Six pillars keep the top plate of a small quadcopter 25 mm above its deck, which makes 12,000 a year. M3 × 8 screws come in from both ends, through 3 mm of deck below and 2 mm of plate above, in 3.2 mm holes. Battery and load press on the top plate with up to 59 N in flight, shared among the pillars, and the plate is taken off for repairs. The two rear pillars also hold a soft moulding by push-on sleeves with a 4.8 mm bore, which should need only a slight stretch. The aircraft is short of grams.

Even if one pillar took all 59 N, it would hardly notice, so the thread sets the size. I turn it from 6061 bar, 5 mm across: that leaves 1 mm of wall round an M3 thread and stretches the rear sleeves by 0.2 mm. It is exactly 25 mm long, since its faces set the gap.

The screws reach 5 mm in at the bottom and 6 mm at the top. Each end is therefore tapped 7 mm deep in a 9 mm drilled hole, and both ends are alike, so a pillar can't be fitted upside down. About 5.5 mm in the middle stays solid between the drill points. A 0.3 mm chamfer at each rim removes the burr and helps the sleeves on.

CAD program (OpenSCAD, mm):

```openscad
// Standoff.

$fn = 96;

STANDOFF_D = 5;
STANDOFF_L = 25;
M3 = 3;
M3_CORE = 2.5;
TAP_DEPTH = 7;
TAP_DRILL_DEPTH = 9;
EDGE = 0.3;
eps = 0.01;

// A round bar that stands on z = 0, with both ends chamfered.
module bar(d, length) {
    r = d / 2;
    rotate_extrude()
        polygon([
            [0, 0], [r - EDGE, 0], [r, EDGE],
            [r, length - EDGE], [r - EDGE, length], [0, length]
        ]);
}

// A blind M3 hole that starts at z = 0 and runs up.
module tapped_hole() {
    point = M3_CORE / 2 / tan(59);
    rotate_extrude()
        polygon([
            [0, -eps], [M3 / 2, -eps], [M3 / 2, TAP_DEPTH],
            [M3_CORE / 2, TAP_DEPTH], [M3_CORE / 2, TAP_DRILL_DEPTH],
            [0, TAP_DRILL_DEPTH + point]
        ]);
}

difference() {
    bar(STANDOFF_D, STANDOFF_L);
    tapped_hole();
    translate([0, 0, STANDOFF_L]) mirror([0, 0, 1]) tapped_hole();
}
```
